This is the upper half of a Y joint that ends a drone's boom and carries two folding arms. Take the datum on the boom's axis, midway between two upright hinge pins at y = ±30 mm; x points outward. The boom, a 44 x 30 mm oval, ends at x = -7. The lower half meets this one at the boom's mid-plane. Each open arm, a 25.4 mm tube, points 42 degrees off the boom, its axis 17.5 mm inboard of its pin, and swings in sideways. A sleeve clamps it there on a barrel that the joint's cradle and a saddle on the arm, on the pin's side, make up between them: of 16 mm radius with a 6 mm pitch thread, tapering to 14.6 mm between 31.5 and 38 mm from the pin. The arm's knuckle is at most 25.1 mm high between the joint's ears and turns on a 4.95 mm pin in 5 x 7 x 4 bushes. Each rotor lifts with 50 N, 405 mm from its pin. Leads pass through from boom to arms. Yearly need: 40,000.

Splitting the joint at the boom's mid-plane leaves each half open, so it can be moulded without slides in glass-filled nylon. The channel takes 42 mm of boom with 0.1 mm all round for adhesive, and a lip covers the sawn end, so that the leads don't rub on it. Two holes at x = -41.5 and -21 take bolts on steel sleeves.

Each arm puts 50 x 405 = 20 N m into its cradle, which must reach the boom. The top plate is only 2.5 mm thick, so two 2.4 mm webs run from the boom's end to a boss at x = 20. There a brass insert takes a screw from below, and a sleeve standing in both halves acts as a dowel. A 4 mm tooth on each cradle enters the lower half, so the two can't slide on each other and bend as one. Under the ears the half is cut away up to the plate, to let the arms swing. Three small screw seats stand on top.

The part in FreeCAD (millimetres):

```python
"""Fork top."""

import math

import FreeCAD as App
import Part
from FreeCAD import Vector

DRAFT, SHUT_OFF = 1, 3.5  # of a wall; of a face on which the mould's halves meet
Z, DOWN = Vector(0, 0, 1), Vector(0, 0, -1)
PILOT_22 = 1.7
M4_INSERT_D = 5
M4_INSERT_L = 8
FORK_U, HINGE_V = 380, 30  # hinge pins, along and beside a boom
SPLAY = 42
TUBE_OFF = 17.5
BOOM_W = 44
BOOM_H = 30
BOOM_WALL = 1.5
BOOM_OUT = 373
LIMITER_D = 6
BOND_GAP = 0.1
FORK_TOP, FORK_PLATE, FORK_MOUTH, FORK_LIP = 17, 2.5, -49, -4.5
FORK_BOLTS, HINGES = (-41.5, -21), [(0, HINGE_V), (0, -HINGE_V)]
FORK_POSTS, POST_TOP = ((-29.5, 12), (-29.5, -12), (-4, 0)), 20.5
FORK_PLAN, FORK_SKIRT = [(-47, -18, 3), (3, -39, 7), (25, 0, 16), (3, 39, 7), (-47, 18, 3)], 25
FORK_GUSSETS = [(-11, 32), (-17, 29.5), (-23, 27.2)]  # x, reach under the ear
FORK_CAP_X, FORK_CAP_D, CROTCH_X, CROTCH_H, CROTCH_END = 10, 13, 24.8, 15, 5.5
FORK_SCREW_X, FORK_SLEEVE_L, FORK_WEB_Y, FORK_WEB_T, SEAM_KEY, SEAM_KEY_H = 20, 21, 4.9, 2.4, (21, 31), 4  # what ties the halves outboard
PIN_HEAD_D = 8
BUSH_D = 7
KNUCKLE_H = 12.65
BUSH_SEAT = BUSH_D - 0.08
CRADLE_R, STUB_R, STUB_TAPER, STUB_END, STUB_TIP_R = 12.85, 16, 31.5, 38, 14.6
LOCK_PITCH, LOCK_START, LOCK_TURNS, LOCK_CREST_R, LOCK_CREST_W, FLANK = 6, 11, 1.5, 17.7, 2, 25

ALONG_X = App.Placement(Vector(0, 0, 0), App.Rotation(Vector(1, 1, 1), 120))  # sketch (y, z), drawn along +x
FACING_Y = App.Placement(Vector(0, 0, 0), App.Rotation(Vector(1, 0, 0), 90))  # sketch (x, z), drawn along -y
TUBE_AXIS = App.Placement(Vector(0, TUBE_OFF, 0), ALONG_X.Rotation)  # in an arm, whose origin is its hinge
OUTER = App.Placement(Vector(0, -HINGE_V, 0), App.Rotation(Z, -SPLAY))
STUB = {"outer": OUTER, "inner": App.Placement(Vector(0, 0, 0), App.Rotation(Vector(1, 0, 0), 180)) * OUTER}  # an open arm, in its fork


def moved(shape, place):
    return shape.transformed(place.toMatrix())


def outline(points, z=0, inset=0):
    """A polygon at height z, drawn in by the inset; a third number gives a corner its own radius."""
    if sum(a[0] * b[1] - a[1] * b[0] for a, b in zip(points, [*points[1:], points[0]])) < 0:
        points = points[::-1]
    corners = []
    for i, p in enumerate(points):
        before, here, after = [Vector(q[0], q[1], z) for q in (points[i - 1], p, points[(i + 1) % len(points)])]
        u, v = (here - before).normalize(), (after - here).normalize()
        n, m = Z.cross(u), Z.cross(v)
        here = here + (n + m) * (inset / (1 + n.dot(m)))
        if len(p) > 2:
            radius = p[2] - inset if u.cross(v).z > 0 else p[2] + inset
            half = u.getAngle(v) / 2
            back = radius * math.tan(half)
            middle = here + (v - u).normalize() * (radius / math.cos(half) - radius)
            corners.append((here - u * back, middle, here + v * back))
        else:
            corners.append((here,))
    edges = []
    for i, corner in enumerate(corners):
        edges.append(Part.LineSegment(corners[i - 1][-1], corner[0]).toShape())
        if len(corner) > 1:
            edges.append(Part.Arc(*corner).toShape())
    return Part.Wire(edges)


def panel(x0, x1, y0, y1):
    return [(x0, y0), (x1, y0), (x1, y1), (x0, y1)]


def slot(a, b, wide, z):
    """The outline of a strip with round ends from one point to another."""
    a, b = Vector(a[0], a[1], z), Vector(b[0], b[1], z)
    end = (b - a).normalize() * (wide / 2)
    side = Z.cross(end)
    return Part.Wire([
        Part.LineSegment(a - side, b - side).toShape(),
        Part.Arc(b - side, b + end, b + side).toShape(),
        Part.LineSegment(b + side, a + side).toShape(),
        Part.Arc(a + side, a - end, a - side).toShape(),
    ])


def prism(points, z0, z1, draft=DRAFT):
    """The outline at z0, drawn to z1 and narrowing by the draft."""
    if not draft:
        return Part.Face(outline(points, z0)).extrude(Z * (z1 - z0))
    inset = abs(z1 - z0) * math.tan(math.radians(draft))
    return Part.makeLoft([outline(points, z0), outline(points, z1, inset)], True, True)


def oval(w, h, x0, x1, y=0):
    """A bar of oval section along x."""
    reach = (w - h) / 2
    bar = Part.Face(slot((y - reach, 0), (y + reach, 0), h, x0)).extrude(Z * (x1 - x0))
    return moved(bar, ALONG_X)


def rib(a, b, wide, z0, z1, draft):
    """A strip with round ends from one point to another."""
    inset = (z1 - z0) * math.tan(math.radians(draft))
    return Part.makeLoft([slot(a, b, wide, z0), slot(a, b, wide - 2 * inset, z1)], True, True)


def rod(at, d, length, way=Z, draft=0):
    at = Vector(*at)
    if not draft:
        return Part.makeCylinder(d / 2, length, at, way)
    tip = d / 2 - length * math.tan(math.radians(draft))
    return Part.makeCone(tip, d / 2, length, at + way * length, way * -1)


def boss(points, d, length, way=Z, draft=DRAFT):
    """A round boss at each of a list of points."""
    return [rod(point, d, length, way, draft) for point in points]


def hole(points, d, length, way=DOWN, draft=0):
    return [rod(point, d, length, way, draft) for point in points]


def level(points, z):
    return [(p[0], p[1], z) for p in points]


def helix_band(crest_r, crest_w, foot_r, z0, turns, pitch):
    """A right-hand trapezoidal ridge, in half turns; its middle passes +x at z0."""
    foot_w = crest_w + 2 * abs(crest_r - foot_r) * math.tan(math.radians(FLANK))
    section = Part.makePolygon([
        Vector(crest_r, 0, -crest_w / 2),
        Vector(crest_r, 0, crest_w / 2),
        Vector(foot_r, 0, foot_w / 2),
        Vector(foot_r, 0, -foot_w / 2),
        Vector(crest_r, 0, -crest_w / 2),
    ])
    half = Part.Wire(Part.makeHelix(pitch, pitch / 2, crest_r)).makePipeShell([section], True, True)
    return [half.rotated(Vector(0, 0, 0), Z, 180 * k).translated(Vector(0, 0, z0 + k * pitch / 2)) for k in range(round(2 * turns))]


def lock_barrel(start):
    """The threaded, tapered round that cradle and saddle make up between them."""
    profile = [(0, start), (STUB_R, start), (STUB_R, STUB_TAPER), (STUB_TIP_R, STUB_END), (0, STUB_END), (0, start)]
    barrel = Part.Face(Part.makePolygon([Vector(r, 0, z) for r, z in profile])).revolve(Vector(0, 0, 0), Z, 360)
    barrel = barrel.fuse(helix_band(LOCK_CREST_R, LOCK_CREST_W, STUB_R - 0.3, LOCK_START, LOCK_TURNS, LOCK_PITCH))
    return moved(barrel, TUBE_AXIS)


def fork_half():
    """Half of a Y joint: a shell for the boom, two cradles, ears for the hinge pins, and twin webs that carry the arms' shear to the boom."""
    under, lip, stop = FORK_TOP - FORK_PLATE, 9.6, BOOM_OUT - FORK_U + 0.5
    cradle = lock_barrel(-3).cut(prism([(-4, -5), (45, -5), (45, 15), (STUB_TAPER - 2, lip), (-4, lip)], -20, 20, 0))
    channel = oval(40 + 2 * CRADLE_R, 2 * CRADLE_R, -3.5, 45, TUBE_OFF - 20)
    ribs = [((-45, 16.4), (-6, 32.8)), ((-44, 12), (-35, 14)), ((-26, 15), (-5, 28)), ((-17, 3), (-4, 25.5)), ((3.6, 25.6), (11, 17.5)), ((6, 29.2), (10, 23))]
    cheek = [STUB["inner"].multVec(Vector(CROTCH_END, y, 0)) for y in (TUBE_OFF + 6.5, TUBE_OFF + STUB_R - 0.2)]
    crotch = prism([(14, -6), *[(at.x, -at.y) for at in cheek], (CROTCH_X, 0, 30), *[(at.x, at.y) for at in cheek[::-1]], (14, 6)], 0, CROTCH_H, 5)
    for arm, top in (("outer", CROTCH_H), ("inner", -CROTCH_H)):
        slope = prism([(-40, 0), (CROTCH_END, 0), (CROTCH_END - 6, top, 2), (-40, top)], -60, 0, 0)
        crotch = crotch.common(moved(slope, STUB[arm] * FACING_Y))

    half = prism(FORK_PLAN, 0, FORK_TOP)
    half = half.cut(fork_reliefs())
    half = half.fuse([fork_gusset(x, reach, side) for x, reach in FORK_GUSSETS for side in (1, -1)])
    half = half.fuse(oval(BOOM_W + 4, 2 * FORK_TOP - 0.6, FORK_MOUTH + 1, -24))
    collar = oval(BOOM_W + 7, BOOM_H + 8, FORK_MOUTH, FORK_MOUTH + 2.6)
    half = half.fuse(collar.common(prism(panel(FORK_MOUTH, FORK_MOUTH + 2.6, -30, 30), 0, 20)))
    half = half.fuse([crotch, *[moved(cradle, place) for place in STUB.values()]])
    half = half.fuse([rib((a[0], side * a[1]), (b[0], side * b[1]), 1.6, FORK_TOP - 0.5, FORK_TOP + 1.1, 3) for side in (1, -1) for a, b in ribs])
    half = half.cut(Part.makeBox(120, 140, 30, Vector(-60, -70, -30)))
    half = half.cut([moved(channel, place) for place in STUB.values()])
    half = half.cut(prism([(FORK_LIP, -22.8), (9.7, -22.8), (22.5, 0, 13.8), (9.7, 22.8), (FORK_LIP, 22.8)], -1, under))
    half = half.cut(oval(BOOM_W + 2 * BOND_GAP, BOOM_H + 2 * BOND_GAP, FORK_MOUTH - 1, stop))
    half = half.cut(oval(BOOM_W - 2 * BOOM_WALL - 1, BOOM_H - 2 * BOOM_WALL - 1, stop - 1, FORK_LIP + 1))  # the lip stops the boom, and keeps the leads off its sawn end
    for x0, x1, y0, y1 in ((-43, -34, 17.2, 21), (-31.5, -21.5, 21.4, 21.8), (-19, -10, 21.8, 21.8)):  # pockets between the boom's saddles
        half = half.cut(prism([(x0, -y0), (x1, -y1), (x1, y1), (x0, y0)], -1, under))
    half = half.fuse([prism(panel(stop + 0.4, FORK_SCREW_X + 0.5, y - FORK_WEB_T / 2, y + FORK_WEB_T / 2), under + 0.5, 0, 0.6) for y in (FORK_WEB_Y, -FORK_WEB_Y)])
    post = rod((FORK_SCREW_X, 0, under + 0.5), 10.8, under + 0.5, DOWN, 0.6)
    half = half.fuse(post.common(prism(panel(0, FORK_SCREW_X + 1, -10, 10), 0, FORK_TOP, 0)))
    half = half.fuse(boss(level(HINGES, under + 0.5), 13, under + 0.5 - KNUCKLE_H, DOWN))
    half = half.cut(hole(level(HINGES, FORK_TOP + 2), BUSH_SEAT, 8))
    return half.cut(hole(level(HINGES, FORK_TOP + 2), PIN_HEAD_D + 0.6, 2))


def seam_keys():
    """A tooth on each upper cradle: the two can't slide on each other, and bend as one."""
    x0, x1, inner = *SEAM_KEY, TUBE_OFF + CRADLE_R
    plan = panel(x0, x1, inner + 0.1, inner + 2.6)
    return [moved(prism(plan, 0, tip, SHUT_OFF), STUB[arm]) for arm, tip in (("outer", -SEAM_KEY_H), ("inner", SEAM_KEY_H))]


def fork_gusset(x, reach, side):
    top, root = FORK_TOP - FORK_PLATE + 0.5, FORK_SKIRT - 0.5
    profile = [(side * y, *rest) for y, *rest in ((root, 0), (FORK_SKIRT + 1.2, 0), (FORK_SKIRT + 1.6, 8, 5), (reach, top), (root, top))]
    return moved(prism(profile, x - 2, x + 2, 0), ALONG_X).common(prism(panel(x - 1, x + 1, -40, 40), top, 0, 0.6))


def fork_reliefs():
    """The room under the ears, in which the arms swing."""
    edge = [STUB["outer"].multVec(Vector(x, 9.5, 0)) for x in (-1, 45)]
    plan = [(-40, -FORK_SKIRT), (FORK_LIP, -FORK_SKIRT), (FORK_LIP, edge[0].y), *[(at.x, at.y) for at in edge], (-40, -70)]
    skirt = prism(panel(-41, -24, -FORK_SKIRT - 0.95, FORK_SKIRT + 0.95), FORK_TOP - FORK_PLATE, -1, SHUT_OFF)
    return [prism([(x, side * y) for x, y in plan], -1, FORK_TOP - FORK_PLATE, 0.6).cut(skirt) for side in (1, -1)]


def ring(bore, outside, at, height):
    return Part.makeCylinder(outside / 2, height, at).cut(Part.makeCylinder(bore / 2, height, at))


p = fork_half()
p = p.fuse(seam_keys())
p = p.fuse(boss([(FORK_CAP_X, 0, FORK_TOP - 0.5)], FORK_CAP_D, 1.7, Z, 10))
p = p.fuse(ring(FORK_CAP_D + 1.4, FORK_CAP_D + 8, Vector(FORK_CAP_X, 0, FORK_TOP - 0.5), 1))
p = p.cut(hole([(FORK_SCREW_X, 0, 0)], LIMITER_D + 0.1, FORK_SLEEVE_L - FORK_TOP, Z, 0.6))  # the sleeve stands in both halves, as a dowel
p = p.cut(hole([(FORK_SCREW_X, 0, FORK_SLEEVE_L - FORK_TOP)], M4_INSERT_D, M4_INSERT_L + 0.8, Z))
p = p.fuse(boss([(x, 0, FORK_TOP - 1) for x in FORK_BOLTS], 11.6, 2))
p = p.fuse(boss(level(FORK_POSTS, FORK_TOP - 1.5), 6, POST_TOP - FORK_TOP + 1.5))  # seats for a positioning mast
p = p.cut(hole([(x, 0, FORK_TOP + 2) for x in FORK_BOLTS], 9.4, 2))
p = p.cut(hole([(x, 0, FORK_TOP) for x in FORK_BOLTS], LIMITER_D + 0.1, 10))
p = p.cut(hole(level(FORK_POSTS, POST_TOP), PILOT_22, 10))

result = p.removeSplitter()
Part.show(result)
```
